- Fixed half of the last drag stage in a turbomolecular pump. With a spinning sleeve around it, it must drive gas upward and deliver it at up to 4 mbar.
- Datum: the aluminium base's flat register face, heights upward.
- A column on the base, 50.09 mm in diameter and 9 mm high, locates the part. The motor is already potted inside it. Aluminium parts may be warmed to 120 °C.
- Two 6 mm exhaust ducts open in the column's top, 21 mm from the axis. Gas must reach them over the top of this part.
- The sleeve has a 57 mm bore and runs from 1 to 31 mm height. It turns at 90,000 rpm, anticlockwise seen from above.
- The rotor's web closes the space at 25.5 mm.
- A shock can move the rotor 0.15 mm sideways before a safety bearing catches it.
- One per pump, 1,500 a year.

Gas has to be dragged up a narrow annulus against 4 mbar. The part is a 6061 ring, turned, with six right-hand grooves chased in its outside. With this rotation a right-hand groove leads the gas upward.

- **Outside 56.6 mm.** This leaves 0.2 mm to the sleeve. Beside the column the shrink fit swells the ring by up to 0.043 mm a side, which leaves 0.157 mm, only just more than the 0.15 mm the rotor can shift.
- **Grooves 0.8 mm deep, 5 mm wide along the axis, 48 mm lead.** In gas this dense, the pressure a groove can hold falls with the square of its depth, so they are shallow. Before leakage over the lands I estimate 6 x 1.8e-5 x 259 m/s x 0.09 m / 0.001² = 2,500 Pa, or 25 mbar, still to be tested. They run out at both ends, so the tool does too.
- **Length 24.5 mm.** It leaves 1 mm under the web for the gas to turn inward.
- **Bore 50 mm.** It shrinks onto the column with 0.09 mm interference. Warming the ring by 100 °C opens it 0.118 mm. That alone leaves 0.028 mm of play, too little to drop on surely: the ring could seize halfway. So the base is first chilled from 20 to -20 °C, bagged against frost, which shrinks the column by 0.047 mm and brings the play to 0.075 mm. Above the column the open bore leads to the ducts.

The model, in build123d:

```python
"""Inner drag stator. Right-hand grooves lead the gas up the sleeve's inside.

The part stands on z = 0, the base's register face.
REGISTER_TOP, WEB_Z and INNER_TOP count from the base's underside, 48 mm lower.
"""

from build123d import *

EDGE = 0.2  # broken edges
REGISTER_TOP = 48
COLUMN_D = 50
WEB_Z = 73.5
SLEEVE_BORE = 57
INNER_GAP = 0.2
DRAG_LEAD = 48
DRAG_STARTS = 6
DRAG_W = 5
INNER_DEPTH = 0.8
INNER_TOP = WEB_Z - 1
INNER_D = SLEEVE_BORE - 2 * INNER_GAP


def stepped(origin, *steps, bore=False):
    """Turned contour as (diameter, z above origin), from steps of (diameter, top[, chamfer])."""
    way, points, low = -1 if bore else 1, [], 0
    for i, (d, top, *given) in enumerate(steps):
        c, high = given[0] if given else EDGE, top - origin
        proud = [c > 0 and (not 0 <= j < len(steps) or way * (d - steps[j][0]) > 2 * c) for j in (i - 1, i + 1)]
        points += [(d - 2 * way * c, low), (d, low + c)] if proud[0] else [(d, low)]
        points += [(d, high - c), (d - 2 * way * c, high)] if proud[1] else [(d, high)]
        low = high
    return points


def section(outside, inside=None):
    """Half section between two contours, to revolve."""
    inside = inside or [(0, outside[0][1]), (0, outside[-1][1])]
    with BuildSketch(Plane.XZ) as half:
        Polygon(*[(d / 2, z) for d, z in outside + inside[::-1]], align=None)
    return half.sketch.face()


def band(d, bore, z, width):
    """Half section of a square groove."""
    return section([(d, z), (d, z + width)], [(bore, z), (bore, z + width)])


def drag_groove(d, bore, length, lefthand):
    """One helical channel that runs out at both ends of a stator."""
    with BuildPart() as groove:
        with BuildLine():
            Helix(DRAG_LEAD, length + DRAG_W + 2, d / 2, center=(0, 0, -DRAG_W - 1), lefthand=lefthand)
        sweep(band(d, bore, -DRAG_W - 1, DRAG_W), is_frenet=True)
    return groove.part


INNER_STATOR = stepped(REGISTER_TOP, (INNER_D, INNER_TOP, 0)), stepped(REGISTER_TOP, (COLUMN_D, INNER_TOP), bore=True)

groove = drag_groove(INNER_D + 1, INNER_D - 2 * INNER_DEPTH, INNER_TOP - REGISTER_TOP, False)
with BuildPart() as stator:
    revolve(section(*INNER_STATOR))
    with PolarLocations(0, DRAG_STARTS):
        add(groove, mode=Mode.SUBTRACT)

result = stator.part
```
